- One of five legs of a rolling floor lamp; 100,000 a year.
- Distances run outward from the pole's axis. The inner end butts on the hub at 20 mm.
- An M6 bolt at 32 mm comes up through a flat steel disc of 43 mm radius, on which the leg lies.
- The castor's M8 stem enters from below at 290 mm. Both thread into a steel bar inside the leg, 15 mm wide, 25 high and 277 long, which lies on the leg's floor.
- The castor pushes up with 45 N when the lamp is about to tip.
- Seen from above, touched by shoes, and wiped clean. Dry rooms.

The bar inside sets the least size, and the disc and castor both want a flat underside. I choose a closed section 18 mm wide and 38 high with a 1 mm wall: flat below and round on top, so that shoes slide off and dust doesn't collect in corners. The bar has 0.5 mm of play on each side.

Strength is no problem. At the bolt hole the moment is 45 N x 258 mm = 11.6 N m, which gives about 15 MPa.

At 100,000 a year it pays to roll the section from DC01 coil and weld the seam along the underside, out of sight. The line then only cuts to 285 mm and drills. The holes, 6.6 and 9 mm, go through the lower wall alone, so the top stays whole. Powder coat takes the knocks.

The model, in CadQuery:

```python
"""Leg."""

import cadquery as cq

LEG_W = 18
LEG_H = 38
LEG_T = 1
LEG_CROWN, LEG_CORNER = 8.5, 2
LEG_IN, LEG_OUT = 20, 305
LEG_BOLT_R, CASTOR_R = 32, 290
LEG_HOLES = {LEG_BOLT_R: 6.6, CASTOR_R: 9}


def leg_section(inset=0):
    """Round top and flat bottom; the origin is the middle of the underside."""
    return (
        cq.Sketch()
        .push([(0, LEG_H / 2)])
        .rect(LEG_W - 2 * inset, LEG_H - 2 * inset)
        .reset()
        .vertices(">Y")
        .fillet(LEG_CROWN - inset)
        .reset()
        .vertices("<Y")
        .fillet(max(LEG_CORNER - inset, 0.5))
        .reset()
    )


def leg_bar(inset=0):
    return (
        cq.Workplane("YZ", origin=(LEG_IN, 0, 0))
        .placeSketch(leg_section(inset))
        .extrude(LEG_OUT - LEG_IN)
    )


leg = leg_bar().cut(leg_bar(LEG_T))
for x, d in LEG_HOLES.items():
    leg = leg.cut(
        cq.Workplane("XY").center(x, 0).circle(d / 2).extrude(2 * LEG_T, both=True)
    )

result = leg
```
